Design the petrol tank for an unmanned aircraft. Datum: the middle of the tank bay, with Y forward.
- Hold 24 kg of petrol, about 32.4 litres, with some air above it.
- The bay is 560 mm long between front post and rear wall. Each end needs a 25 mm cushion.
- The tank slides in from the rear through frame openings 352 mm wide and 216 mm high, with 34 mm corner radii. The middle frame's edge carries a 4 mm rubber trim that should cradle the tank.
- It rests on four pads of 20 x 80 mm, at X ±110.
- A leaking fitting must not drain it.
- Push-in grommets need two holes of 25 mm (filler, level sender) and two of 12 mm (vent, outlet). Fittings must stay within 124 mm of the centre plane to pass the rear frame, and behind the middle frame at Y -15.
- Load 3.8 g. Volume: 60 a year.

The frame opening less its trim sets the section at 344 x 208 mm with 30 mm radii. The bay less two cushions sets the length at 510 mm. With a 3 mm wall that holds 33.8 litres, so a full load of fuel leaves 1.4 litres of air.

I rotomould it in HDPE. That gives a closed shell without a seam to leak, and the mould is cheap enough for 60 a year; a blow mould would cost far more. The large radii on every edge help the powder to coat the corners evenly.

All four holes are drilled in the flat roof, so a loose grommet cannot empty the tank. It weeps vapour while the tank is level, but a full tank has only 9 mm of air under its roof: from about 3° nose-up, petrol reaches the outlet's grommet and can leak there. They lie between X -95 and X 100, inside the rear frame's opening, and at Y -65 or further back, behind the middle frame.

Full, the tank weighs about 26 kg. At 3.8 g it presses on the pads with 970 N, or 0.15 MPa. It has no baffles, so surge with a half-full tank has to be tested.

The part in build123d (millimetres):

```python
"""Fuel tank."""

from dataclasses import dataclass, replace
from build123d import *

PITCH = {3: 0.5, 4: 0.7, 5: 0.8, 6: 1, 8: 1.25, 16: 1.5, 22: 1}
TAP_DRILL = {3: 2.5, 4: 3.3, 5: 4.2, 6: 5, 8: 6.8}
TANK = (344, 510, 208)
TANK_Y = -305
TANK_WALL = 3
TANK_RADIUS = 30
TANK_PORTS = {"filler": (-95, -420, 25), "vent": (-45, -370, 12), "outlet": (100, -460, 12), "sender": (70, -370, 25)}  # x, y, hole in the roof, above the fuel; y counts from the aircraft's origin, where the tank's middle lies at TANK_Y


@dataclass(frozen=True)
class Drilling:
    """A hole from at along a direction; a tapped one is drawn at its major diameter."""

    at: tuple
    along: tuple
    d: float
    depth: float
    tapped: bool = False
    blind: bool = False

    def mirrored(self):
        return replace(self, at=(-self.at[0], *self.at[1:]), along=(-self.along[0], *self.along[1:]))


def drilled(piece, holes):
    with BuildPart() as part:
        add(piece)
        bores = [Solid.make_cylinder(hole.d / 2, hole.depth, Plane(hole.at, z_dir=hole.along)) for hole in holes]
        add(bores, mode=Mode.SUBTRACT)
        for hole in holes:
            if hole.blind and hole.tapped:
                add(Solid.make_cylinder(TAP_DRILL[hole.d] / 2, hole.depth + 3 * PITCH[hole.d], Plane(hole.at, z_dir=hole.along)), mode=Mode.SUBTRACT)
    return part.part


DOWN = (0, 0, -1)


def tank_body(inset=0):
    with BuildPart() as part:
        Box(*(size - 2 * inset for size in TANK))
        fillet(part.edges(), TANK_RADIUS - inset)
    return part.part


TANK_HOLES = [Drilling((x, y - TANK_Y, TANK[2] / 2 + 1), DOWN, d, 8) for x, y, d in TANK_PORTS.values()]

outside, room = tank_body(), tank_body(TANK_WALL)
with BuildPart() as part:
    add(outside)
    add(room, mode=Mode.SUBTRACT)

result = drilled(part.part, TANK_HOLES)
```
